To clamp a small position switch anywhere along a cylinder, this holder slides into a T-slot from its end and is drawn up by one M2.5 x 6 screw with about 400 N. Measured from the slot's centre at the channel floor, the slot is 6.4 mm wide at the mouth, 9.4 mm under lips 1.4 mm thick, and 3.3 mm deep; the switch above leaves a space 8.6 mm long, 3.1 mm high over the slot and 5 mm high from 3.5 to 8.9 mm to one side, where the screw comes down at 6.2 mm through a 2 mm roof. On the other side the switch's wall ends the space at 2.6 mm. Two 9 mm counterbores for mounting screws cut through the slot's lips and floor; the switches slide over these, but are clamped clear of them. Two switches a cylinder make 2,000 holders a year.

The screw pulls beside the slot, not over it, so the holder has to resist tipping. A toe 1.6 mm thick hooks under the lip nearest the screw, and a heel on the far side bears on the slot's floor. Drawn up, it stands square between the two, with about 530 N on the lip and 130 N on the heel.

All of this lies in one cross-section. The holder is therefore a slice, 8 mm long, of a 6061-T6 extrusion, drilled and tapped in a jig.

From the foot a 5.2 mm neck rises through the mouth to an arm 2.6 mm thick, which leads to the tapped boss. Arm and toe both see about 150 MPa, within what 6061-T6 bears.

The boss ends 0.4 mm below the switch's roof. That gap lets the screw pull the switch down onto the channel before the parts meet.

CAD program (CadQuery, mm):

```python
"""Switch holder."""

import cadquery as cq

profile_r = 0.4
slot_mouth, slot_w, slot_lip, slot_depth = 6.4, 9.4, 1.4, 3.3
case_w = 7
case_wall = 0.9
lug_reach = 9.8
switch_screw = 2.5
switch_screw_y = -6.2
notch_h, pocket_h = 3.1, 5  # room for the holder, under a roof of 2
clamp_l, clamp_t, clamp_play, clamp_draw = 8, 1.6, 0.3, 0.4  # switch holder, and how far its screw can draw it up
clamp_arm_t, clamp_heel = 2.6, 1.5


def rounded_section(corners, radius):
    """A section across x through corners (y, z), all rounded to radius."""
    return cq.Sketch().polygon(corners + corners[:1]).vertices().fillet(radius).reset()


def holder_outline():
    """The switch holder's corners as (y, z): a foot in the slot, a neck, an arm, and a boss beside the switch.
    Drawn up by the screw, it stands square, with its toe under the near lip and its heel on the slot's floor."""
    foot, neck, boss = slot_w / 2 - clamp_play, -slot_mouth / 2 + clamp_play, -case_w / 2 - clamp_play
    far, top, back, arm = -lug_reach + case_wall + clamp_play, pocket_h - clamp_draw, case_w / 2 - case_wall - clamp_play, notch_h - clamp_play
    return [(-foot, -slot_lip - clamp_t), (foot - clamp_heel, -slot_depth), (foot, -slot_depth), (foot, clamp_t - slot_depth), (back, clamp_t - slot_depth), (back, arm),
            (boss, arm), (boss, top), (far, top), (far, arm - clamp_arm_t), (neck, arm - clamp_arm_t), (neck, -slot_lip), (-foot, -slot_lip)]


screw_hole = cq.Workplane("XY", origin=(0, switch_screw_y, 0)).circle(switch_screw / 2).extrude(pocket_h)

holder = (
    cq.Workplane("YZ")
    .placeSketch(rounded_section(holder_outline(), profile_r))
    .extrude(clamp_l / 2, both=True)
    .cut(screw_hole)
)

result = holder
```
